So that a rover's power switchgear can be wired on the bench and then put into its narrow drive base, ten panels a year are needed to carry it on the inside of a side wall. From the panel's middle, the wall has M5 threads at x ±12 and ±132, y ±63, in a free area of 300 × 150 mm. It holds a 400 g contactor with M4 fixings 64 mm apart, a diode and a resistor with M4 fixings 38 mm apart, and a relay board of 100 × 70 mm with M3 fixings on 92 × 62 mm; vertical shocks reach 3 g, and the back is out of reach once it is fitted.

With the back out of reach, every unit must fasten from the front. The panel therefore has holes for press-in studs and standoffs: six of 4 mm for the M4 fixings and four of 4.2 mm for the relay board. They are drilled in a jig.

The panel is 284 × 140 mm, which leaves 7 mm of metal beyond the outer wall screws' holes lengthwise. The contactor pulls with only 12 N at 3 g, so 3 mm of 6061-T6 is stiff enough and gives the studs a firm grip.

Three windows, two of 104 × 34 mm and one of 72 × 56 mm, lie where nothing is fastened. They take out over a quarter of the sheet, about 90 g.

The model, in OpenSCAD:

```openscad
// Switchgear panel.

$fn = 96;

CLEAR_M5 = 5.5;
STANDOFF_D_M3 = 4.2;
STUD_D = 4;
CONTROLLER_AT = [[72, 0], [-72, 0]];
CONTROLLER_HOLES = [for (sx = [-1, 1], sy = [-1, 1]) [sx * 60, sy * 63]];
GEAR_PANEL = [284, 140, 3];
GEAR_PANEL_R = 4;
GEAR_PANEL_HOLES = [for (at = CONTROLLER_AT, p = CONTROLLER_HOLES) at + p];
CONTACTOR_AT = [72, -20];
CONTACTOR_HOLES = [[0, -32], [0, 32]];
PANEL_UNITS = [  // place on the panel, stud spacing
    [[12, -6], 38],   // diode
    [[12, -40], 38],  // resistor
];
STOP_BOARD_AT = [-72, -20];
GEAR_PANEL_WINDOWS = [  // place and size
    [[-72, 40], [104, 34]],
    [[72, 40], [104, 34]],
    [STOP_BOARD_AT, [72, 56]],
];
WINDOW_R = 6;
BOARD_EDGE = 4;
STOP_BOARD = [100, 70];

function shifted(points, by) = [for (p = points) p + by];

function corners(size, inset) =
    [for (sx = [-1, 1], sy = [-1, 1]) [sx * (size[0] / 2 - inset), sy * (size[1] / 2 - inset)]];

PANEL_STUDS = concat(
    shifted(CONTACTOR_HOLES, CONTACTOR_AT),
    [for (unit = PANEL_UNITS, s = [-1, 1]) unit[0] + [s * unit[1] / 2, 0]]
);
STOP_BOARD_FEET = shifted(corners(STOP_BOARD, BOARD_EDGE), STOP_BOARD_AT);

module circles(points, d) {
    for (p = points)
        translate(p) circle(d = d);
}

module rounded_rectangle(size, r) {
    offset(r = r)
        square([size[0] - 2 * r, size[1] - 2 * r], center = true);
}

module panel() {
    linear_extrude(height = GEAR_PANEL[2])
        difference() {
            rounded_rectangle(GEAR_PANEL, GEAR_PANEL_R);
            circles(GEAR_PANEL_HOLES, CLEAR_M5);
            circles(PANEL_STUDS, STUD_D);
            circles(STOP_BOARD_FEET, STANDOFF_D_M3);
            for (window = GEAR_PANEL_WINDOWS)
                translate(window[0]) rounded_rectangle(window[1], WINDOW_R);
        }
}

panel();
```
